We need the right-hand wall of a laboratory freezer's outer shell, the wall that the door hangs on. Measure from its front outer edge and its mid-height.

- Top and floor: their outer faces are 1,406 mm apart. Each lays a 20 mm flange against this wall's inside, and their front strips end 48 mm in from its outer face.
- Mouth frame: its edge lies on the front, 38 mm in, and needs support behind it.
- Back sheet: fitted last, 800 mm behind the front, by five 3.5 mm tapping screws 10 mm in, at heights 0, ±330 and ±660 mm.
- Three hinge leaves outside, at 0 and ±638 mm. Each has three M5 screws, 32 mm apart and 19 mm behind the front, which reach 8 mm tapped bars inside.
- A vacuum panel, 1,290 × 680 mm, is glued inside from 60 mm back.

The shut gasket pulls the hinges forward with about 500 N in all. Room air, up to 32 °C. 2,000 a year.

The wall has to join four neighbours and hold the hinges, yet stay flat where the vacuum panel is glued. I cut it from 0.8 mm DC01 sheet by laser and fold two flanges. It is powder coated after spot welding, because the welds need bare steel.

The front flange is 48 mm wide. It meets the strips of the top and floor, and reaches 10 mm behind the edge of the mouth frame. The back flange is 20 mm, which puts the screw line in its middle. Its five 2.6 mm holes let the tapping screws cut their own thread. Both flanges run the full height and stiffen the long edges.

A thread in 0.8 mm sheet would give an M5 screw a single turn, so the nine hinge holes are plain, 5.5 mm, and the bars behind take the thread. Even if the sheet took the gasket's pull alone, each hole would see 500 / 9 / (5 × 0.8) = 14 MPa.

The part in FreeCAD (millimetres):

```python
"""Right side, lying on its outer face.

x points up from mid-height, y to the back from mid-depth (the front edge is y = -400), z into the cabinet.
"""

import FreeCAD as App
import Part
from FreeCAD import Vector

W, Z0, Z1, SKIN = 700, 440, 1846, 0.8
DEPTH = 800
H, ZC = Z1 - Z0, (Z0 + Z1) / 2
FLANGE_W = 48
LAP = 20
BACK_SCREWS = [(s * (W - LAP) / 2, 330 * k) for s in (-1, 1) for k in range(-2, 3)]
HINGE_Y = -8
HINGE_Z = (ZC - 638, ZC, ZC + 638)
LEAF_SCREW_Y = 27
LEAF_SCREWS = (-32, 0, 32)


def tray(w, d, t, front, back):
    """A sheet on z = 0 with flanges folded up at the front and the back."""
    section = [
        (-d / 2, 0), (d / 2, 0), (d / 2, back), (d / 2 - t, back),
        (d / 2 - t, t), (t - d / 2, t), (t - d / 2, front), (-d / 2, front),
    ]
    points = [Vector(-w / 2, y, z) for y, z in section]
    sheet = Part.Face(Part.makePolygon(points + points[:1])).extrude(Vector(w, 0, 0))
    # Inside of the bends, then outside
    for z, r in ((t, t), (0, 2 * t)):
        bends = [e for e in sheet.Edges
                 if e.BoundBox.XLength > w - 1 and abs(e.CenterOfMass.z - z) < t / 4
                 and abs(e.CenterOfMass.y) > d / 2 - 1.25 * t]
        sheet = sheet.makeFillet(r, bends)
    return sheet


screws = [(z - ZC + up, HINGE_Y + LEAF_SCREW_Y) for z in HINGE_Z for up in LEAF_SCREWS]

side = tray(H, DEPTH, SKIN, front=FLANGE_W, back=LAP)
holes = [Part.makeCylinder(2.6 / 2, SKIN, Vector(z, DEPTH / 2, W / 2 - x), Vector(0, -1, 0))
         for x, z in BACK_SCREWS if x > 0]
holes += [Part.makeCylinder(5.5 / 2, SKIN, Vector(x, y - DEPTH / 2, 0)) for x, y in screws]

result = side.cut(holes)
Part.show(result)
```
